Twelve of these join the thin cage rods of a toy quadcopter to its two wheels, which makes 1,200,000 a year. Counting from the inboard face of the wheel's boss, the pin enters a funnel 2.4 mm wide and 0.6 mm deep, then a 1.8 mm bore that ends at 4.7 mm on a flat seat with a 2.7 mm recess round it; on the inboard side it takes the end of a 0.8 mm carbon rod, fixed beforehand in a length jig. The pins of one wheel go in one by one and those of the other all six together, pushed by hand from inboard, after which the rod must stand square to the wheel and stay put against a pull of about 3 N in a crash.

Six joints closing at one push means that each pin must find its hole and lock by itself, so it is a split snap pin moulded in PA6. The tip is 1.55 mm wide, well inside the 2.4 mm funnel.

Behind it the barbs spread to 2.5 mm. To pass the 1.8 mm bore they close by 0.7 mm, and the slit is 0.75 mm wide at their root to allow it. They then spring out over the seat by 0.35 mm a side with square ledges, which I estimate hold about 5 N against the 3 N pull.

The shank is 1.84 mm, slightly tight in the bore, which keeps the rod square. It is 4.9 mm long, 0.2 mm more than the boss, so the barbs are sure to open. A 2.7 mm collar stops the pin. The rod is glued 2.8 mm deep in a 0.9 mm hole that leaves room for the glue.

The part in build123d (millimetres):

```python
"""End pin. z = 0 where the collar bears on the boss; the split barb springs out behind the rim."""

from build123d import *

RIM_T = 1.0
ROD_D = 0.8
BOSS_L = 3.7
BOSS_BORE = 1.8
GLUE_GAP = 0.1  # on the diameter
LEAD_IN = 0.3
COLLAR_D, COLLAR_L = 2.7, 1.4
PIN_D, PIN_SHANK = BOSS_BORE + 0.04, BOSS_L + RIM_T + 0.2  # tight in its boss, so that a rod stands square on one wheel
BARB_D, BARB_L, BARB_LAND, BARB_TIP_D = 2.5, 1.4, 0.3, 1.55  # the prongs end in small flats
SLIT_ROOT, PIN_SLIT_W = 1.7, (0.6, 0.75, 1.1)  # the slit opens from its root past the barbs to the tip
ROD_DEPTH = 2.8


def mirrored(half):
    """A whole outline from its +x half."""
    return [(-x, y) for x, y in reversed(half) if x] + list(half)


def turned(points):
    """The solid of revolution about z of an outline of (radius, z)."""
    return Solid.revolve(Face(Wire.make_polygon([(r, 0, z) for r, z in points])), 360, Axis.Z)


tip, bore, shift = PIN_SHANK + BARB_L, (ROD_D + GLUE_GAP) / 2, (BARB_D - PIN_D) / 2
root, neck, mouth = (w / 2 for w in PIN_SLIT_W)
with BuildPart() as pin:
    with BuildSketch(Plane.XZ):
        Polygon((0, ROD_DEPTH - COLLAR_L), (bore, ROD_DEPTH - COLLAR_L), (bore, LEAD_IN - COLLAR_L), (bore + 0.15, -COLLAR_L),
                (COLLAR_D / 2, -COLLAR_L), (COLLAR_D / 2, 0), (PIN_D / 2, 0), (PIN_D / 2, PIN_SHANK), (0, PIN_SHANK), align=None)
    revolve(axis=Axis.Z)
    with Locations((shift, 0, PIN_SHANK), (-shift, 0, PIN_SHANK)):  # squeezed together, the barbs are as round as the shank
        add(turned([(0, 0), (PIN_D / 2, 0), (PIN_D / 2, BARB_LAND), (BARB_TIP_D / 2 - shift, BARB_L), (0, BARB_L)]))
    with BuildSketch(Plane.XZ) as slit:
        Polygon(*mirrored([(root, SLIT_ROOT), (neck, PIN_SHANK), (mouth, tip)]), align=None)
        fillet(slit.vertices().group_by(Axis.Y)[0], root - 0.05)
    extrude(amount=BARB_D, both=True, mode=Mode.SUBTRACT)

result = pin.part
```
